- Turns air pressure into the stroke of a vacuum valve actuator: up to 0.6 MPa on either face, 76 mm of travel, one million cycles, room air to 60 °C.
- Cylinder: bore 56 mm, 97 mm deep between its end faces.
- Rod: M10 x 1 end, 15 mm long, behind a shoulder of 14.6 mm. The rod's far end floats, so side load is small.
- End stops: a urethane ring 30 x 20 x 3 on each face, to stand 1 mm proud.
- Seal: O-ring 49.7 x 3.5. Guide: split PTFE band 56 x 53 x 5.8.
- Openings in the bore wall, measured from the piston's rear face: at rear rest, air grooves reach forward to 11.5 mm; at front rest, a pilot hole begins at 18 mm. The seal must stay between them.
- One per actuator, 300 a year.

Bore depth fixes the length: 97 − 76 − 2 = 19 mm. Within that, the seal has a window from 11.5 to 18 mm. Its groove runs from 12.3 to 17 mm, so it never sits over an opening. The guide band goes behind it, where air may pass.

Every feature is round about one axis, so the piston is turned from 6061-T6 bar. At 55.7 mm it stands 0.15 mm off the bore all round, and the PTFE band does the touching. The seal groove is 50 mm across, which squeezes the 3.5 mm cord to 3 mm, or 14%.

A recess 2 mm deep in each face holds a cushion and leaves 1 mm of it proud. The rod's thread fills the 15 mm between the recess floors, with sealant against leakage from one face to the other. Full thrust is 0.6 × 2,463 = 1,478 N. On the 89 mm² of the rod's shoulder that is 17 MPa, light for this alloy.

The part in FreeCAD (millimetres):

```python
"""Piston."""

import FreeCAD as App
import Part
from FreeCAD import Vector

BORE = 56
PISTON_D, PISTON_L, PISTON_C = 55.7, 19, 0.5
CUSHION_D = 30
CUSHION_SEAT = 2
BAND_GROOVE, PISTON_GROOVE = (53, 3, 6), (50, 12.3, 4.7)  # diameter, start, width


def make_ring(outer, inner, length):
    ring = Part.makeCylinder(outer / 2, length)
    return ring.cut(Part.makeCylinder(inner / 2, length))


piston = Part.makeCylinder(PISTON_D / 2, PISTON_L)
rims = [e for e in piston.Edges if isinstance(e.Curve, Part.Circle)]
piston = piston.makeChamfer(PISTON_C, rims)
for d, start, width in (BAND_GROOVE, PISTON_GROOVE):
    piston = piston.cut(make_ring(BORE, d, width).translated(Vector(0, 0, start)))
for z in (0, PISTON_L - CUSHION_SEAT):
    piston = piston.cut(Part.makeCylinder(CUSHION_D / 2 + 0.5, CUSHION_SEAT, Vector(0, 0, z)))
piston = piston.cut(Part.makeCylinder(10 / 2, PISTON_L))

result = piston
Part.show(result)
```
